- A thin stainless steel disc rolls on the turf beside a freshly sprayed line. This part is its hub and bearing.
- Datum: the disc's face away from the paint; z runs away from the paint.
- Disc: 160 mm across, 2 mm thick, with an 18.2 mm centre hole and three 4.5 mm holes on a 27 mm circle. Its M4 screws go in from the paint side.
- Fixed stub axle: stainless steel, 11.92 mm, free between its head at z -2.3 and an 18 mm washer at z 5.9.
- The disc must run true, as its edge bounds the line.
- About 170 rpm; knocks of 50 N.
- Paint, water and sand, rinsed daily.
- Two per robot, 2,000 a year.

Paint and sand would soon get into a small ball bearing, while a plain bore can be rinsed. Phosphor bronze runs on a stainless steel stub without corroding. A 50 N knock on a bore 12 mm across and 7.5 mm long is under 0.6 MPa if it comes in the disc's plane. Sideways at the disc's edge, 80 mm out, it tips the hub with 4 N m and presses the bore's ends with about 36 MPa (6 x 4,000 / (12 x 7.5²)), still far below the bronze's yield of over 120 MPa.

The hub is a flange 34.5 mm across and 5.5 mm thick, with an 18 mm spigot as long as the disc is thick. The spigot centres the disc, the flange squares it, and the spigot's end lies flush with the disc's paint side. I turn spigot, face and bore in one chucking, so the disc runs true to the bore.

Overall 7.5 mm of length leaves 0.7 mm of end play on the stub, and the bore has 0.08 mm on the diameter. On so short a bore, that play lets the disc's edge lean about 0.85 mm either way (0.08 / 7.5 x 80), besides the end play. This is small beside a line 125 mm wide. Three M4 threads go right through the flange, for 5.5 mm of grip.

CAD program (build123d, mm):

```python
"""Disc hub."""

from build123d import *

DISC_T = 2
DISC_PCD = 27
DISC_HUB = [(8.5, -DISC_T), (9, 0.5 - DISC_T), (9, 0), (17.25, 0), (17.25, 5), (16.75, 5.5)]
STUB_D = 12


def outline(points, radius=0):
    """A polygon with rounded corners."""
    with BuildSketch() as sketch:
        Polygon(*points, align=None)
        if radius:
            fillet(sketch.vertices(), radius)
    return sketch.sketch


def half_section(points, radius=0):
    """(radius, z) points of a round piece, ready to revolve about z."""
    return Plane.XZ * outline(points, radius)


with BuildPart() as hub:
    revolve(half_section([(STUB_D / 2, DISC_HUB[0][1]), *DISC_HUB, (STUB_D / 2, DISC_HUB[-1][1])]), Axis.Z)
    with PolarLocations(DISC_PCD / 2, 3):
        Hole(4 / 2)

result = hub.part
```
